Wire wound round a steel stator tooth must not touch the iron where it turns over the tooth's end, and this cap prevents that on a 220 V motor whose winding reaches about 115 °C. The tooth is 3.8 mm wide; from the motor's axis it runs from a shoe at 15.9 to a yoke at 24.7, with a 1.4 mm hole at 26. Behind one of the teeth, a notch for the housing's pin cuts away the outer half of that hole. Film liners, 0.25 thick, stand 2.5 out of the slots on both sides. The slot wedges' heads end at 17.35 and stand out as far. The coil has 45 turns of 0.5 mm wire and builds up to 3.3 mm thick near the yoke. At one end of the stack a circuit board lies 8 mm from the iron and needs support. Keep inside a 27 mm radius and outside 15. With two caps on each of twelve teeth, 240,000 are used a year.

Heat, flame rating and a thin section point to PA6-GF30 V0. It is moulded, parted at the face that lies on the tooth, with 0.6° of draft away from it. The peg and its foot, 1.2 high, are short enough to stay straight.

The saddle is as wide as the tooth and 3.5 high: 2.5 to match the liners' cuffs, plus an R1 over which the wire bends. The wire thus meets film or plastic for 2.5 before it could reach iron.

An inner cheek, 5.5 high, keeps the coil from sliding toward the rotor. It is only 3.8 wide, so it leaves the slots open to the needle. The outer cheek is 11.2 wide, because the coil is thickest there, and 8 high, so that its top carries the board.

A 1.2 mm peg, 2 long, locates the cap in the sheet's hole. At the tooth with the notch it bars the cap only inward and sideways; there the grip of the wound wire, and then the impregnating resin, keep the cap from sliding outward. Its foot ends at 26.75, inside the housing's 27.

The model, in OpenSCAD:

```openscad
// Tooth insulator. Sits on the end of the tooth on +X, between the cuffs of two liners. The coil is wound over its saddle, between its cheeks.

$fn = 96;
eps = 0.01;

TOOTH_W = 3.8;
SHOE_AT = 15.9;
YOKE_AT = 24.7;
PEG_AT = 26;
PEG_D = 1.2;
PEG_L = 2;
LINER_T = 0.25;
CUFF = 2.5;
WEDGE_H = 1.2;
SADDLE_R = 1;
INSULATOR_DRAFT = 0.6;
SADDLE_H = CUFF + SADDLE_R;
INNER_CHEEK = [2, TOOTH_W, 5.5];  // thickness, width, height
OUTER_CHEEK = [1.2, 11.2, 8];
COIL_FROM = SHOE_AT + LINER_T + WEDGE_H + 0.1;

w = TOOTH_W / 2;
foot = PEG_AT + PEG_D / 2 + 0.15;

function slope(length, angle) = length * tan(angle);

function arc(centre, r, from, to, steps = 24) =
    [for (i = [0:steps])
        let (a = from + (to - from) * i / steps)
        centre + r * [cos(a), sin(a)]];

// Drafted sides, rounded top corners.
module saddle_profile() {
    v = SADDLE_H - SADDLE_R;
    u = w - slope(v, INSULATOR_DRAFT) - SADDLE_R / cos(INSULATOR_DRAFT);
    polygon(concat(
        [[-w, 0], [w, 0]],
        arc([u, v], SADDLE_R, INSULATOR_DRAFT, 90),
        arc([-u, v], SADDLE_R, 90, 180 - INSULATOR_DRAFT)
    ));
}

// A plate that stands on z = 0 and narrows upwards on all four sides.
module cheek(size) {
    inset = 2 * slope(size[2], INSULATOR_DRAFT);
    linear_extrude(height = size[2], scale = [1 - inset / size[0], 1 - inset / size[1]])
        square([size[0], size[1]], center = true);
}

union() {
    translate([COIL_FROM - 0.5, 0, 0])
        rotate([90, 0, 90])
            linear_extrude(height = YOKE_AT - COIL_FROM + 1)
                saddle_profile();

    translate([COIL_FROM - INNER_CHEEK[0] / 2, 0, 0])
        cheek(INNER_CHEEK);
    translate([YOKE_AT + OUTER_CHEEK[0] / 2, 0, 0])
        cheek(OUTER_CHEEK);

    translate([YOKE_AT + 0.5, -1.2, 0])
        cube([foot - YOKE_AT - 0.5, 2.4, 1.2]);

    translate([PEG_AT, 0, -PEG_L])
        cylinder(d = PEG_D, h = PEG_L + eps);
}
```
